The console holds a robotic mower's touchscreen under a hinged lid, in rain and full sun. We need 20,000 a year.

Datum: top face of the cover's tower, on the centreline, below the lid's hinge; x runs rearward.
- Tower's top: x −5 to 148, 53 mm wide. Four 4.2 mm screws at x 92 and 140, y ±19.
- Screen lead: 16 mm grommet at x 98.
- Touchscreen: 67 × 105 × 6 mm, centred at x 46, long side across.
- Lid: turns 14 mm up on 3 mm pins between y 68 and 80, each side. It is up to 164 mm wide and ends at x 155; its edge shuts 7.5 mm up.
- Lid ears: 3 mm thick at y ±70, reaching 15 mm ahead of the hinge and 9.5 mm below. They must stop the lid at 90° against 10 N at its edge.
- Lid magnet: 8 × 3 mm at x 143; it needs a partner 1.5 mm below.
- The stop button begins at x 157.

Sun and rain call for ASA, and moulding forms frame, hinge and catch in one piece. The base is a 2.5 mm plate that lies on the tower, with its edge turned down to stiffen it.

A 6 mm high frame with 2 mm walls locates the screen, and a notch in it lets the lead out. Round the plate a rim rises 5 mm for the lid to shut on. A stem near the rear holds the second magnet.

At the front a hollow cap hides the ears. They pass through slots in the plate, and the rear ends of the slots stop the lid. A push of 10 N at 155 mm puts 10 × 155 / 12.75 = 122 N on the two ears. Each presses on about 3 × 2.5 mm, so 8 MPa, which ASA carries. Two lugs hold the pins. Their holes run sideways, so the mould needs two slides.

The part in FreeCAD (millimetres):

```python
"""Console. x runs rearward and z up; the brief's datum lies at x = -120, y = 0, z = 235.5."""

import math
import FreeCAD as App
import Part
from FreeCAD import Vector

THIN_COVE = 1.2
RIB_COVE = 0.8
SHUT_OFF = 3.2  # lean of the ears' slots in the hinge cap's wall, where the mould's halves shut on each other
SMALL_MAGNET = (8, 3)
GLUE_GAP = 0.15
CLEAR = 4.6
COVER_WALL = 2.5
TOWER = (-128, 31, 30, 235.5)  # the cover's tower: front, rear and half width at its foot, and the height of its top
DISPLAY_GROMMET = (-22, 0)
CONSOLE_Z = 238
CONSOLE = [(-153, 32, 120), (-137, 80, 8), (-58, 82, 12), (4, 45, 25), (35, 41, 5)]
LID = [(-128, 36, 300), (-125, 80.5, 1.5), (-58, 82, 12), (4, 45, 25), (35, 41, 5)]
HINGE_CAP = [(-153, 32, 120), (-137, 80, 8), (-127.5, 80, 1), (-130.5, 36, 300)]
CROWN = (-50, 258.5, 2200)  # apex and radius of the lid's crown
LID_Z = 243
LID_PIVOT = (-120, 249.5)
LID_LUG_Y = 74.5
LID_PIN_D = 3
EAR_Y = 70
EAR_T = 3.2
EAR_DROP = 9.5
LID_CATCH_X, LID_CATCH_GAP = 23, 1.5  # two magnets keep the lid shut
DISPLAY_X, DISPLAY = -74, (67, 105, 6)  # 4.3 inch module
CONSOLE_SCREWS = [(-28, 19), (20, 19)]


def both(points):
    """Places on the right side, each followed by its twin on the left."""
    return [(p[0], side * p[1], *p[2:]) for p in points for side in (1, -1)]


def whole(half):
    """A closed outline from its right half, which runs from nose to tail."""
    return [*half, *((p[0], -p[1], *p[2:]) for p in reversed(half) if p[1])]


def oblong(x0, x1, y0, y1, r):
    return [(x0, y0, r), (x0, y1, r), (x1, y1, r), (x1, y0, r)]


def contour(corners, z=0.0, grow=0.0):
    """A closed wire through corners (x, y, radius) at height z, grown outward."""
    spots = [Vector(c[0], c[1], z) for c in corners]
    hand = math.copysign(1, sum(a.cross(b).z for a, b in zip(spots, spots[1:] + spots[:1])))
    arcs = []
    for k, spot in enumerate(spots):
        come = (spot - spots[k - 1]).normalize()
        go = (spots[(k + 1) % len(spots)] - spot).normalize()
        turn = math.atan2(come.cross(go).z, come.dot(go))
        if abs(turn) < 1e-9:
            continue
        inward = (go - come).normalize()
        convex = math.copysign(1, turn * hand)
        tip = spot - inward * (convex * grow / math.cos(turn / 2))
        if len(corners[k]) < 3 or not corners[k][2]:
            arcs.append((tip,))
            continue
        r = max(corners[k][2] + convex * grow, 0.3)
        leg = r * abs(math.tan(turn / 2))
        arcs.append((tip - come * leg, tip + inward * (r / math.cos(turn / 2) - r), tip + go * leg))
    edges = []
    for before, arc in zip(arcs[-1:] + arcs, arcs):
        edges.append(Part.LineSegment(before[-1], arc[0]).toShape())
        if len(arc) > 1:
            edges.append(Part.Arc(*arc).toShape())
    return Part.Wire(edges)


def stack(corners, *levels):
    """An outline carried through levels (z, grow): drafted walls and chamfers."""
    return Part.makeLoft([contour(corners, z, grow) for z, grow in levels], True, True)


def drafted(corners, z0, z1, grow=0.0, draft=1.0):
    """An outline extruded from z0 to z1, where it is smaller by the draft."""
    return stack(corners, (z0, grow), (z1, grow - abs(z1 - z0) * math.tan(math.radians(draft))))


def peg(at, d, length, draft=0.5):
    """A boss or a core pin: d across at its start, and smaller by the draft at its end."""
    end = d - 2 * abs(length) * math.tan(math.radians(draft))
    return Part.makeCone(d / 2, end / 2, abs(length), Vector(*at), Vector(0, 0, math.copysign(1, length)))


def bore(at, d, depth):
    """A straight cored hole with a lead-in."""
    way = Vector(0, 0, math.copysign(1, depth))
    lead_in = Part.makeCone((d + 1) / 2, d / 2, 0.5, Vector(*at) - way * 0.2, way)
    return lead_in.fuse(Part.makeCylinder(d / 2, abs(depth) - 0.3, Vector(*at) + way * 0.3, way))


def through(at, d, length, axis=(0, 0, 1)):
    return Part.makeCylinder(d / 2, length, Vector(*at), Vector(*axis))


def rib(a, b, z0, z1, thick=2.0, draft=0.5):
    """A rib from a to b in plan, that thick at z0."""
    side = Vector(b[1] - a[1], a[0] - b[0], 0).normalize() * (thick / 2)
    corners = [(p[0] + side.x * k, p[1] + side.y * k) for p, k in ((a, 1), (b, 1), (b, -1), (a, -1))]
    return drafted(corners, z0, z1, draft=draft)


def across(corners, y0=-300.0, y1=300.0):
    """A side view (x, z, radius) extruded from y0 to y1."""
    outline = contour(corners, -y0).rotated(Vector(0, 0, 0), Vector(1, 0, 0), 90)
    return Part.Face(outline).extrude(Vector(0, y1 - y0, 0))


def level(edges, z):
    """Those of the edges that lie at height z."""
    return [e for e in edges if all(abs(h - z) < 0.01 for h in (e.CenterOfMass.z, *(v.Z for v in e.Vertexes)))]


def blunt(core, z, r):
    """A core whose edges at height z are rounded, so that it leaves a radius in the piece."""
    return core.makeFillet(r, level(core.Edges, z))


def crown(apex, wall=0.0):
    """The ball whose cap is a crowned top."""
    x, z, r = apex
    return Part.makeSphere(r - wall, Vector(x, 0, z - r), Vector(0, -1, 0))


def hinge_cap(wall):
    """The raised strip ahead of the lid, or the room in it."""
    if wall:
        room = stack(whole([(-150.6, 31.6, 118), (-135.2, 77.4, 2.4), (-130.3, 77.4, 2.4), (-133, 36, 300)]), (CONSOLE_Z - 4.5, 0), (248, -0.3), (252, -1.3))
        return blunt(room, 252, RIB_COVE)
    strip = stack(whole(HINGE_CAP), (CONSOLE_Z - 2, 0), (249, -0.3), (258, -3))
    return strip.common(crown((CROWN[0], CROWN[1] - 1, CROWN[2])))


def lid_pin_holes(d):
    return [through((LID_PIVOT[0], side * (EAR_Y - 2.5), LID_PIVOT[1]), d, 45, (0, side, 0)) for side in (1, -1)]


def ear_slots():
    """Through the console's top and the wall of the hinge cap; the open lid's ears bear on their rear ends."""
    px, pz = LID_PIVOT
    half = EAR_T / 2 + 0.4
    ways = ((px - 13, px + EAR_DROP + 0.05, CONSOLE_Z, 0.6), (px - 13.5, px - 6.5, pz + 2, SHUT_OFF))
    return [drafted(oblong(x0, x1, y - half, y + half, 0), top, CONSOLE_Z - 4, draft=-lean) for x0, x1, top, lean in ways for y in (EAR_Y, -EAR_Y)]


def console_room():
    low, high = CONSOLE_Z - 11, CONSOLE_Z - COVER_WALL
    room = blunt(drafted(whole(CONSOLE), low, high, -2.1), high, THIN_COVE)
    return room.multiFuse([hinge_cap(COVER_WALL), *ear_slots()]).removeSplitter()


def console_holes():
    return [*(through((x, y, TOWER[3]), CLEAR, 4) for x, y in both(CONSOLE_SCREWS)), through((*DISPLAY_GROMMET, TOWER[3]), 18, 4)]


px, pz = LID_PIVOT
screen = oblong(DISPLAY_X - DISPLAY[0] / 2, DISPLAY_X + DISPLAY[0] / 2, -DISPLAY[1] / 2, DISPLAY[1] / 2, 2)
tray = blunt(drafted(whole([(*LID[1][:2], 0), *LID[2:]]), CONSOLE_Z, LID_Z + 1, -2.4, -1), CONSOLE_Z, THIN_COVE)

console = drafted(whole(CONSOLE), CONSOLE_Z - 10, CONSOLE_Z, 0.2)
console = console.fuse(drafted(screen, CONSOLE_Z - 1, CONSOLE_Z + DISPLAY[2], 2.2)).removeSplitter()  # bezel
bezel_foot = [
    e for e in level(console.Edges, CONSOLE_Z)
    if abs(e.CenterOfMass.x - DISPLAY_X) < DISPLAY[0] / 2 + 3 and abs(e.CenterOfMass.y) < DISPLAY[1] / 2 + 3
]
console = console.makeFillet(RIB_COVE, bezel_foot)
console = console.cut(drafted(screen, CONSOLE_Z, CONSOLE_Z + 8, 0.2, -1)).removeSplitter()

# the rim that the lid shuts on
rim = drafted(whole(LID), CONSOLE_Z - 1, LID_Z, -0.3).cut(tray)
rim = rim.cut(drafted(oblong(-140, px + 11, -95, 95, 0), CONSOLE_Z - 3, LID_Z + 2, draft=-1))
console = console.fuse(rim).removeSplitter()
console = console.fuse(hinge_cap(0)).removeSplitter()

# way for the display's lead
lead_way = drafted(oblong(DISPLAY_X + DISPLAY[0] / 2 - 1, DISPLAY_X + DISPLAY[0] / 2 + 4, -5, 5, 0), CONSOLE_Z, CONSOLE_Z + 8, draft=-1)
console = console.cut(lead_way).removeSplitter()

for y in (LID_LUG_Y, -LID_LUG_Y):
    lug = across([(px - 3.6, CONSOLE_Z - 1), (px - 3.3, pz + 3.2, 3), (px + 3.3, pz + 3.2, 3), (px + 10, CONSOLE_Z - 1)], y - 3, y + 3)
    lug = lug.common(rib((px - 5, y), (px + 12, y), CONSOLE_Z - 2, pz + 5, 4.4))
    console = console.fuse(lug).removeSplitter()

catch = (LID_CATCH_X, 0, LID_Z - LID_CATCH_GAP)
holder = peg(catch, SMALL_MAGNET[0] + 3.6, -4.5, -1).cut(bore(catch, SMALL_MAGNET[0] + GLUE_GAP, -SMALL_MAGNET[1]))
console = console.fuse(holder).removeSplitter()

console = console.cut(console_room()).removeSplitter()
cap_foot = [
    e for e in level(console.Edges, CONSOLE_Z)
    if px - 12 < e.CenterOfMass.x < px - 7 and abs(e.CenterOfMass.y) < EAR_Y - 5
]
console = console.makeFillet(THIN_COVE, cap_foot)  # foot of the hinge cap
console = console.cut([*console_holes(), *lid_pin_holes(LID_PIN_D)]).removeSplitter()

result = console
Part.show(result)
```
